One half of a stall gate for cows is filled with level bars between two upright tubes. Both uprights are stainless steel, 48.3 mm in diameter, with axes 733.4 mm apart. Measure from the first axis. Five bars sit one above the other at a pitch of 203 mm. The gate takes a push of 2,000 N, so count on 400 N at mid-length of each bar. Hooves, manure and pressure washing are daily business. Each station has ten of these bars, which makes 10,000 a year, so the fit at the ends has to be quick to make and to join.

Round tube sheds dirt and has no edge to hurt a cow. In 304 stainless, 26.9 x 1.6 mm has a section modulus of 760 mm³, and 400 N at mid-span gives 400 x 733 / 4 / 760 = 96 N/mm² even with hinged ends. If the whole 2,000 N came on one bar, it could bend for good.

The bar is sawn, then notched at both ends with a hole saw of the upright's diameter, so it seats on the round and can be welded all the way. The saddles' tips are cut back, which leaves a bar 689 mm long and a gap of 2 mm at each side for the weld to fill. With 10,000 a year, a fixed stop and one saw size keep all of them alike.

The part in OpenSCAD (millimetres):

```openscad
// Inner bar.

$fn = 96;
eps = 0.1;

NOTCH_REACH = 70;
UPRIGHT_D = 48.3;
GATE_BAR_D = 26.9;
GATE_BAR_WALL = 1.6;
GATE_BEND = 120;
GATE_BOW = [[640, 0, 0], [980, 0, 0], [560, 880, 0], [235, 0, 0]];
GATE_UPRIGHT_X = 160;

function unit(v) = v / norm(v);

function bend_centre(path, k, radius) =
    let (
        corner = path[k],
        back = unit(path[k - 1] - corner),
        on = unit(path[k + 1] - corner)
    )
    corner + unit(back + on) * radius / sin(acos(back * on) / 2);

// The middle of bend k of a gate's bow.
function crown(k) =
    let (centre = bend_centre(GATE_BOW, k, GATE_BEND))
    centre + unit(GATE_BOW[k] - centre) * GATE_BEND;

LEAF_SPAN = norm(crown(1) - [GATE_UPRIGHT_X, 0, 0]);

module round_tube(d, wall, length) {
    difference() {
        cylinder(d = d, h = length);
        translate([0, 0, -eps])
            cylinder(d = d - 2 * wall, h = length + 2 * eps);
    }
}

// The saddle at a tube's end, for the tube of diameter d along x that it meets.
module notch(z, d) {
    translate([0, 0, z])
        rotate([0, 90, 0])
            cylinder(d = d, h = 2 * NOTCH_REACH, center = true);
}

// A tube along z between the axes of two tubes that run along x.
module notched_tube(d, wall, span, host_d) {
    start = sqrt(pow(host_d, 2) - pow(d, 2)) / 2 + 2;
    difference() {
        translate([0, 0, start])
            round_tube(d, wall, span - 2 * start);
        for (z = [0, span])
            notch(z, host_d);
    }
}

notched_tube(GATE_BAR_D, GATE_BAR_WALL, LEAF_SPAN, UPRIGHT_D);
```
